When a swinging arm reaches its end stop, an 11 mm thick steel tooth with a hollow flank of 31 mm radius strikes a polyurethane sleeve with up to 14 kN, and would cut into it; this piece goes round the sleeve and takes the blow. The sleeve is 42 mm long on a 30 mm post, 50 mm across in nominal size and 0.6 mm over, and lies between a collar and a screwed cap 54 mm in diameter. Counted from the collar, the tooth meets it at 25 to 36 mm. Eighty a year, used among oil and dust.

The sleeve can take 14 kN only if its whole length shares it: 14,000 / (30 x 42) = 11 MPa. Under the bare 11 mm tooth it would be about four times as much. A stiff steel ring spreads the blow, but not evenly. The tooth's middle is 30.5 mm from the collar, 9.5 mm past the sleeve's middle, so the ring tips and presses hardest at the cap end. As it tips, it leans away from the tooth there, and the tooth bears on it only with the edge nearest the collar, 25 mm up and 4 mm past the sleeve's middle. Over the ring's 40 mm the pressure then rises from 5 MPa at the collar end to 14,000 / (30 x 40) x (1 + 6 x 4 / 40) = 19 MPa at the cap end. So the 14 kN is not yet proven. Before the first batch, press one sleeve in its ring with 14 kN at the tooth's height: the rubber must come out whole, and the ring must stay clear of the cap, which it reaches if it tips by 1.5 mm over its length.

It is turned from thick S355 tube, 60 mm outside and 50 inside. The 5 mm wall keeps it round under the tooth, and the 30 mm radius fits the tooth's hollow with 1 mm to spare, so they meet over a broad face instead of a line.

It is 40 mm long, 2 mm less than the sleeve. That leaves 1 mm at each end, so it can move sideways with the rubber without rubbing on the cap. The cap reaches 2 mm over the bore's edge all round and keeps it from coming off. The sleeve's own 0.6 mm of oversize holds it in place. Edges are broken by 0.5 mm, and the bore stays free of paint.

CAD program (CadQuery, mm):

```python
"""Buffer jacket."""

import cadquery as cq

BREAK = 0.5
JACKET_D = 60
JACKET_WALL = 5
STOP_BUFFER_L = 42
JACKET_LIP = 1


def make_buffer_jacket():
    """It is shorter than the buffer, so that it moves free of the cap."""
    return ring_piece(JACKET_D, JACKET_D - 2 * JACKET_WALL, STOP_BUFFER_L - 2 * JACKET_LIP)


def ring_piece(outside, bore, length):
    return (
        cq.Workplane("XY")
        .circle(outside / 2)
        .circle(bore / 2)
        .extrude(length / 2, both=True)
        .edges("%CIRCLE")
        .chamfer(BREAK)
    )


result = make_buffer_jacket()
```
